The battery of a small quadcopter must stay put in the belly, and the returns desk must be able to lift it out again. Design what goes between the two.

The battery is a soft pouch, 15 mm wide, 25 mm long and 7 mm thick, with sides rounded at 1.5 mm. It weighs 5.5 g with its protection board. The plastic floor under it is flat in the middle and curves up toward both sides. The gap is 1.5 mm on the centre line, 1.4 mm at 3 mm to either side, and under 0.4 mm at 6 mm. Along the body, air slots in the floor begin 13.4 mm ahead of the pouch's middle and 13.5 mm behind it; keep them open.

A hard landing or a flip loads the joint with about 3 N in any direction. The pouch swells a little with age and must not meet a hard edge. 100,000 a year.

Foam tape with adhesive on both faces bonds the pouch, cushions it and follows a slightly uneven floor. A rigid glue would make removal harder and would not give as the pouch swells. The piece is flat, so it is die cut.

The 1.5 mm thickness fills the gap on the centre line. The floor's curve sets the width: at 6 mm wide, the foam's edges are squeezed by only 0.1 mm. A strip 12 mm wide would have to shrink to under 0.4 mm at its edges and would lift the battery.

I make it 20 mm long, which keeps it under the pouch and clear of the air slots. That gives about 120 mm², so 3 N straight up is only 0.025 MPa on the adhesive. A sideways 3 N is the worse case: it acts at the pouch's mid-height, 5 mm above the floor, and tips the strip with 15 N·mm. Over 20 × 6²/6 = 120 mm³ that pulls at one long edge with about 0.125 MPa. The tape bought must hold at least 0.3 MPa in a short pull, as common foam mounting tapes do. The corners are rounded at 0.8 mm.

CAD program (FreeCAD, mm):

```python
"""Cell tape."""

import FreeCAD as App
import Part
from FreeCAD import Vector

TAPE = (6, 20, 1.5)


def pad(width, length, thickness):
    box = Part.makeBox(width, length, thickness, Vector(-width / 2, -length / 2, 0))
    corners = [
        e for e in box.Edges
        if abs(e.BoundBox.ZLength - thickness) < 1e-4
        and e.BoundBox.XLength < 1e-4
        and e.BoundBox.YLength < 1e-4
    ]
    return box.makeFillet(0.8, corners)


result = pad(*TAPE)
Part.show(result)
```
